In a floor-cleaning robot, an actuator hangs the brush deck from a steel plate. Two of these pieces, one on each side, hold the actuator's upper pin above the plate.
- Pin: 8 mm, 114 mm above the plate. When the deck rides over a bump, the pin must be free to rise 16 mm.
- Actuator eye: 39.4 mm wide, centred between the two pieces. The pin leaves 46.3 mm between its head and its clip.
- Plate: two 5.5 mm clearance holes per piece, 40 mm out from the centre plane, 8 mm either side of the pin. Screws come from below.
- Load: up to 1,000 N downward on the pin, shared by both pieces.
- Room: a battery 36 mm behind the pin, a shelf 218 mm above the plate.
- Damp indoor air.
- 8,000 pieces a year.

The piece is an upright with a foot, so one bend in sheet makes it. At 8,000 a year a blanking die pays. I use DC01, zinc plated against the damp.

The pin sets the thickness. With inner faces 20 mm from the centre plane, 3.04 mm sheet brings the outer faces to 46.1 mm, inside the 46.3 available.

The pin runs in a slot 8.2 mm wide, whose lower end holds it at 114 mm and whose upper end lets it rise 16 mm. Above the slot 5.9 mm of steel remains, and the piece ends 140 mm above the plate. Each piece takes 500 N, so the pin bears on the slot with 500 / (8 × 3.04) = 21 MPa.

The upright tapers from 32 mm at the foot to 20 mm at the top. The foot points away from the actuator. It has two 6.4 mm holes for pressed-in M5 nuts, since the screws come from below and nobody can hold a loose nut there.

The model, in OpenSCAD:

```openscad
// Lift tower. z = 0 is the top of the plate, y = 0 the pin's axis, and x = 0 the upright's inner face, 20 mm out from the centre plane; the foot points to +x.

$fn = 96;

SIDES = [1, -1];
PLATE = 3.04;
CLINCH = 6.4;
FOOT_HOLES = [for (s = SIDES) [20, s * 8]];
TOWER_LEG = 114;
DECK_FLOAT = 16;

leg = TOWER_LEG;
slot = DECK_FLOAT;
tail = 10;
end = 10;
corner = 8;
foot = 30;
width = 32;
slot_d = 8.2;
eps = 1;

top = leg + slot + tail;

function arc(centre, r, angles) =
    [for (a = angles) centre + r * [cos(a), sin(a)]];

// Places an XY profile in the YZ plane and extrudes it from x0 to x1.
module side(x0, x1) {
    translate([x0, 0, 0])
        rotate([90, 0, 90])
            linear_extrude(x1 - x0)
                children();
}

// Sheet of thickness t, bent with an inside radius of t.
module folded(t) {
    bend = [2 * t, 2 * t];
    step = 360 / $fn;
    rotate([90, 0, 0])
        linear_extrude(width, center = true)
            polygon(concat(
                [[0, top]],
                arc(bend, 2 * t, [180 : step : 270]),
                [[foot, 0], [foot, t]],
                arc(bend, t, [270 : -step : 180]),
                [[t, top]]
            ));
}

// The upright's taper, with rounded top corners; its lower corners lie clear of the foot.
module taper() {
    low = -eps - corner;
    offset(r = corner)
        offset(delta = -corner)
            polygon([
                [17, low], [17, 14], [end, top],
                [-end, top], [-17, 14], [-17, low]
            ]);
}

difference() {
    intersection() {
        folded(PLATE);
        side(-eps, foot + eps) taper();
    }

    side(-eps, 5)
        hull()
            for (z = [leg, leg + slot])
                translate([0, z]) circle(d = slot_d);

    for (p = FOOT_HOLES)
        translate([p[0], p[1], -eps])
            cylinder(d = CLINCH, h = 4 + eps);
}
```
